Water running down a wiper shaft must be thrown clear of the bearing housing below it, whose end is 19 mm across. The shaft is 12 mm in diameter and has an 18 mm collar; the housing starts 8.5 mm below the collar's upper face. Above the collar the shaft has a groove 11.4 mm in diameter, from 4.3 to 6.3 mm away from that face. The part goes on from the shaft's tip, turns with the shaft, and must not work loose through weather or vibration. Two per car set makes 100,000 a year.

This is a small umbrella, injection moulded in PP, which is cheap, ignores water and salt, and stretches enough to snap on.

The disc is 39 mm across, twice the width of the housing's end, with a 6 mm skirt so that drops leave at the rim. Walls are 1.6 mm with 2° of draft.

The hub's bore is 11.7 mm, a 0.3 mm press on the shaft. At its upper end a bead of 11.4 mm snaps into the groove, and its lower end rests on the collar, so it can't slide either way. The end that goes on first is flared as a lead-in. Two slots pass through the disc, more than 10 mm from the axis and so outside the housing's end.

The part in CadQuery (millimetres):

```python
"""Rain cover, drawn upside down: the disc's top is at z = 0, and the hub's end at z = COVER_HIGH rests on the shaft's collar."""

import math
import cadquery as cq

COVER_D = 39
COVER_HIGH = 6
COVER_WALL = 1.6
DRAIN_AT = 13.5
COVER_BORE, BEAD_D, BEAD_WIDE = 11.7, 11.4, 1.4  # the bead in its hub snaps into a groove of the shaft
DRAFT = 2
SLOPE = math.tan(math.radians(DRAFT))

r, hub, lean = COVER_D / 2, COVER_BORE / 2, COVER_HIGH * SLOPE
cover = (
    cq.Workplane("XZ")
    .polyline([
        (BEAD_D / 2, 0), (r, 0), (r + lean, COVER_HIGH), (r + lean - COVER_WALL, COVER_HIGH), (r - COVER_WALL, COVER_WALL),
        (hub + COVER_WALL + lean, COVER_WALL), (hub + COVER_WALL, COVER_HIGH), (hub + 0.4, COVER_HIGH), (hub, COVER_HIGH / 2),
        (hub, BEAD_WIDE), (BEAD_D / 2, BEAD_WIDE - 0.4),
    ])
    .close()
    .revolve(360, (0, 0, 0), (0, 1, 0))
)
cover = cover.faces("<Z").edges(cq.selectors.RadiusNthSelector(-1)).fillet(1.5)
cover = cover.edges("%CIRCLE").filter(lambda e: abs(e.Center().z - COVER_WALL) < 0.01).fillet(0.8)

drain = (
    cq.Workplane("XY")
    .placeSketch(cq.Sketch().trapezoid(8, 5.5, 75, angle=90).vertices().fillet(0.8))
    .extrude(COVER_WALL + 1, taper=-DRAFT)
)
drains = cq.Workplane("XY").polarArray(DRAIN_AT, 0, 360, 2).eachpoint(lambda loc: drain.val().moved(loc))

result = cover.cut(drains)
```
